- Swings six read-write heads over three disks. Datum: pivot axis, and the middle disk's mid-plane, positive toward the housing floor.
- Disks: 0.8 mm thick, planes at -2.6, 0 and 2.6; their edges come within 7.8 mm of the pivot axis.
- A head mounts on each side of every disk, 25.5 mm out, on a face 0.925 mm from the disk's plane. Its 2.03 mm boss is 0.3 mm long and is swaged in.
- Bearing cartridge: 8.97 mm diameter, bonded in, ending at height 3.5, which must set the heads' height.
- Opposite the heads a plastic coil frame, heights 1.42 to 3.27, is moulded on and drives with 30 N mm.
- A 6 × 7.2 mm amplifier lies flat, 5.9 mm to one side of the axis.
- Cover at -4.34, floor at 4.4.
- The whole should balance about its axis. Yearly need: 2,000,000.

Low inertia and arms true to one bore point to a single light piece. I saw lengths from a 6061-T6 extrusion, bore and slit them in one set-up, and face them off to 8.15 mm. The outline costs nothing extra that way. Nickel plating keeps the cut faces from shedding particles.

Three 1.85 mm slots leave outer arms of 0.55 mm and inner ones of 0.75 mm. Each inner arm holds two bosses, 0.6 mm together. The slots start 5.6 mm from the axis. The corners of their roots lie 7.2 mm out, so the disk edges pass them with 0.6 mm to spare.

The 9 mm bore ends on a shoulder at 3.5 with an 8 mm hole beyond, and the cartridge seats there. Arms taper to 4 mm at the tip, and two 3.3 mm holes lighten each.

A dovetail keys the coil frame against the torque. A groove 0.5 mm deep in its end fills with plastic, so the frame can't slide off. A round lobe on the side away from the amplifier offsets its weight, so that the whole balances, not this piece alone.

The model, in CadQuery:

```python
"""Arm block. The pivot axis is z, positive toward the housing floor; the middle disk's mid-plane, the brief's height 0, is at z = 5.2."""

import cadquery as cq

POCKET_Z = 12.6
DISK_PITCH = 2.6
DISKS = [2.6 + k * DISK_PITCH for k in range(3)]  # middle planes
SWAGE_R = 25.5
TAB_R = 41
POST_COLLAR = 9
CARTRIDGE_D = 9
BLOCK_R = 5.7
CARTRIDGE_END = POST_COLLAR - 0.3
LIP_D = 8
SWAGE_D = 2
OUTER_ARM = 0.55
SLOT = 1.85
BLOCK_Z = (DISKS[0] - SLOT / 2 - OUTER_ARM, DISKS[-1] + SLOT / 2 + OUTER_ARM)
SLOT_X, DOVETAIL_X, KEY_X, PREAMP_Y, ARM_HOLES, ARM_HOLE_D = 5.6, -7.3, -6.8, 5.9, (10, 15.5), 3.3
YOKE_T, MAGNET_T, COIL_T, AIR_GAP = 2.28, 1.5, SLOT, 0.35  # 0.7 T in the gap, 1.8 T in the yokes, 30 N mm from the coil
SPAN = 2 * (MAGNET_T + AIR_GAP) + COIL_T
YOKE_Z = POCKET_Z - YOKE_T
COIL_Z = YOKE_Z - (SPAN + COIL_T) / 2


def arm_blank():
    """A length of extrusion."""
    height = BLOCK_Z[1] - BLOCK_Z[0]
    balance = (  # balances the actuator on its pivot
        cq.Workplane(cq.Plane(origin=(-0.3, -5.2, BLOCK_Z[0]), xDir=(0, 1, 0), normal=(0, 0, 1)))
        .circle(3)
        .extrude(height)
    )
    return (
        cq.Workplane("XY", origin=(0, 0, BLOCK_Z[0]))
        .circle(BLOCK_R)
        .extrude(height)
        .polyline([(3, -4.8), (SWAGE_R, -2), (SWAGE_R, 2), (3, 4.8)])
        .close()
        .extrude(height)
        .moveTo(SWAGE_R, 0)
        .circle(2)
        .extrude(height)
        .polyline([(-2.5, 0), (4.5, 0), (4.5, PREAMP_Y), (-2.5, PREAMP_Y)])
        .close()
        .extrude(height)
        .polyline([(-5, 1.1), (DOVETAIL_X, 2), (DOVETAIL_X, -2), (-5, -1.1)])  # keys the coil carrier
        .close()
        .extrude(height)
        .union(balance)
        .edges("|Z")
        .filter(lambda e: e.Center().x < SWAGE_R - 1)
        .fillet(0.4)
    )


def carrier_groove():
    """The coil carrier fills it, and so can't slide along the dovetail."""
    return brick((DOVETAIL_X - 1, KEY_X), (-3, 3), (COIL_Z, COIL_Z + COIL_T))


def brick(x, y, z):
    """A box between two values on each axis."""
    return cq.Workplane("XY", origin=(x[0], y[0], z[0])).box(
        x[1] - x[0], y[1] - y[0], z[1] - z[0], centered=False
    )


arms = (
    arm_blank()
    .moveTo(0, 0)
    .circle(CARTRIDGE_D / 2)
    .cutBlind(CARTRIDGE_END - BLOCK_Z[0])  # the cartridge seats on this shoulder, which sets the heads' height
    .moveTo(0, 0)
    .circle(LIP_D / 2)
    .cutThruAll()
    .moveTo(SWAGE_R, 0)
    .circle(SWAGE_D / 2)
    .cutThruAll()
    .pushPoints([(x, 0) for x in ARM_HOLES])
    .circle(ARM_HOLE_D / 2)
    .cutThruAll()
)
for z in DISKS:
    arms = arms.cut(brick((SLOT_X, TAB_R), (-6, 6), (z - SLOT / 2, z + SLOT / 2)))

result = arms.cut(carrier_groove())
```
